Design the body of a vacuum robot's brush roller, which turns at 1,300 rpm and carries six cleaning strips, one every 60 degrees: soft TPE vanes and nylon bristle strips in turn. Each strip is 256 mm long and has a dovetail back: on the vanes 4.2 mm wide at 8.6 mm from the roller's axis, narrowing to 2.2 mm at 11.9 mm, and on the bristle strips 0.1 mm narrower. At each end a cap plugs in with a hexagon 10 mm long, whose flats face the strips and which tapers from 11.06 mm across flats at the flange to 10.85 mm at its tip; the caps' flanges stand 256 mm apart. A 6 mm steel rod, pressed into both caps, runs along the axis. Fixed hair-cutting teeth reach to 13 mm from the axis. The drive puts in up to 0.15 N m through one cap. Hair and grit are constant, and 100,000 are needed a year.

The strips and the rod run straight along the axis, and the caps' slight taper goes into a straight bore, so one constant section does the whole job. It is extruded in ABS and sawn to 256 mm. A moulding of this length would need draft, and the slots would then grip the strips at one end and rattle at the other.

The outside is 12 mm in radius, which leaves 1 mm to the cutting teeth. Six dovetail slots take the strips from the end, and the caps' flanges then shut them in. As drawn, the slots are too tight: they have the vanes' own size, 4.2 and 2.2 mm, and extrusion may leave them 0.1 mm narrower, which pinches a vane over its whole length and takes all the room of a bristle strip. They must be drawn 0.1 mm wider, 4.3 and 2.3 mm. The mouth is then 2.4 mm at most, and still holds backs 4.1 mm wide.

The bore is a hexagon, 11 mm across flats, over the full length. The caps press into its mouths with 0.06 mm of interference, which their taper ends 2.9 mm in, and drive through its flats, so no key or screw is needed. The press can't be counted on: extrusion holds such a bore to about ±0.1 mm at best, so a cap may sit up to 0.04 mm loose. It still drives through the flats, and the rod holds the caps together. The bore also clears the 6 mm rod.

With the flats facing the slots, the wall under each slot is 8.6 − 5.5 = 3.1 mm, and the bore's corners point into the thick parts between them.

The part in CadQuery (millimetres):

```python
"""Roller core."""

import math
import cadquery as cq

CORE_HALF = 128


def polar(r, degrees, about=(0, 0)):
    return about[0] + r * math.cos(math.radians(degrees)), about[1] + r * math.sin(math.radians(degrees))


CORE_R, CORE_AF, STRIP_FOOT = 12, 11, 8.6


def core_section():
    points = []
    for k in range(6):  # six dovetail slots: vanes and bristle strips take turns
        turn = lambda r, v: polar(v, 60 * k + 90, about=polar(r, 60 * k))
        points += [turn(CORE_R - 0.1, -1.1), turn(STRIP_FOOT, -2.1), turn(STRIP_FOOT, 2.1), turn(CORE_R - 0.1, 1.1), *[polar(CORE_R, 60 * k + a) for a in (17, 30, 43)]]
    return points


def hexagon(flats):
    return [polar(flats / math.sqrt(3), 30 + 60 * k) for k in range(6)]


core = (
    cq.Workplane("XY")
    .workplane(offset=-CORE_HALF)
    .polyline(core_section())
    .close()
    .polyline(hexagon(CORE_AF))
    .close()
    .extrude(2 * CORE_HALF)
)

result = core
```
